A toothed belt in a robot's elbow must not wander off the rear edge of its large pulley. Please design the part that stops it.

Datum is the pulley's rear end face, z = 0, with z pointing away from the pulley. The pulley is 78.4 mm over its teeth. The belt is 9 mm wide, runs 1 mm inside that face, and its back stands 1.7 mm above the teeth. Six M4 screws on a 64.5 mm circle hold the pulley to its shaft; they enter from this side, and their heads are 7 mm wide and 4 high. A tube of 54.8 mm outside diameter passes through the centre and turns at another speed. At z = 8.5 there is the face of a slowly turning hub.

The pulley runs at up to 3,300 rpm and reverses constantly. 400 a year.

The pulley's own screws can hold a plain ring, so it needs no fixings of its own. Depth is the limit: 8.5 mm less 4 mm of screw head leaves 4.5 mm. A ring 3 mm thick keeps the heads 1.5 mm off the hub behind.

Outside it measures 84.4 mm. That is 3 mm above the teeth and 1.3 mm above the belt's back, enough to catch the edge. A 1 mm chamfer on the belt's side leads a wandering belt back. The bore is 57 mm, 1.1 mm clear of the tube all round, and six 4.5 mm holes take the screws.

I turn it from 6061 aluminium, since every gram here has to be reversed with the pulley and the belt only brushes it.

The model, in FreeCAD:

```python
"""Belt flange.

Z runs along the pulley's axis toward the pulley, against the brief's z: the ring lies on the pulley at z = 80, the brief's zero, and the screws' heads bear at z = 77.
"""

import math

import FreeCAD as App
import Part
from FreeCAD import Vector

CLEAR = {3: 3.4, 4: 4.5, 5: 5.5, 6: 6.6, 8: 9, 10: 11, 12: 13.5, 16: 18}


def ring(d, count, first=0):
    """Evenly spaced spots on a circle of diameter d."""
    return [(d / 2 * math.cos(a), d / 2 * math.sin(a)) for a in (math.radians(first + 360 * k / count) for k in range(count))]


def turned(section):
    """A half section with corners (r, h), revolved about Z."""
    points = [Vector(r, 0, h) for r, h in section]
    face = Part.Face(Part.makePolygon(points + points[:1]))
    return face.revolve(Vector(0, 0, 0), Vector(0, 0, 1), 360)


BELT_PITCH = 5
BELT_W = 9
TEETH = {"wrist motor": 15, "motor 4": 30, "axis 4": 50, "axis 5": 16, "axis 6": 50}


def pulley_r(name):
    return TEETH[name] * BELT_PITCH / (2 * math.pi) - 0.57


MOTOR_4_X = 109
TUBE_4_D = 55

PULLEY_H = (16.5, 18, 29)  # flange, teeth and end, from the motor's flange
SLEEVE_4_X = 108
SLEEVE_4_SCREWS = ring(64.5, 6)
BELT_4_X = MOTOR_4_X - PULLEY_H[1] - 1 - BELT_W
PULLEY_4_H = (BELT_4_X - 4, BELT_4_X - 1, BELT_4_X + BELT_W + 1, SLEEVE_4_X + 6)  # belt flange, teeth, hub and end along axis 4
PULLEY_4_BORE = TUBE_4_D + 2

bore_r = PULLEY_4_BORE / 2
rim_r = pulley_r("axis 4") + 3
bottom, top = PULLEY_4_H[:2]
BELT_FLANGE = [
    (bore_r, bottom),
    (rim_r - 0.3, bottom),
    (rim_r, bottom + 0.3),
    (rim_r, top - 1),
    (rim_r - 1, top),
    (bore_r + 0.4, top),
    (bore_r, top - 0.4),
]

# Clearance holes for the M4 screws
BELT_FLANGE_HOLES = [Part.makeCylinder(CLEAR[4] / 2, top - bottom + 2, Vector(x, y, bottom - 1)) for x, y in SLEEVE_4_SCREWS]

result = turned(BELT_FLANGE).cut(BELT_FLANGE_HOLES)
Part.show(result)
```
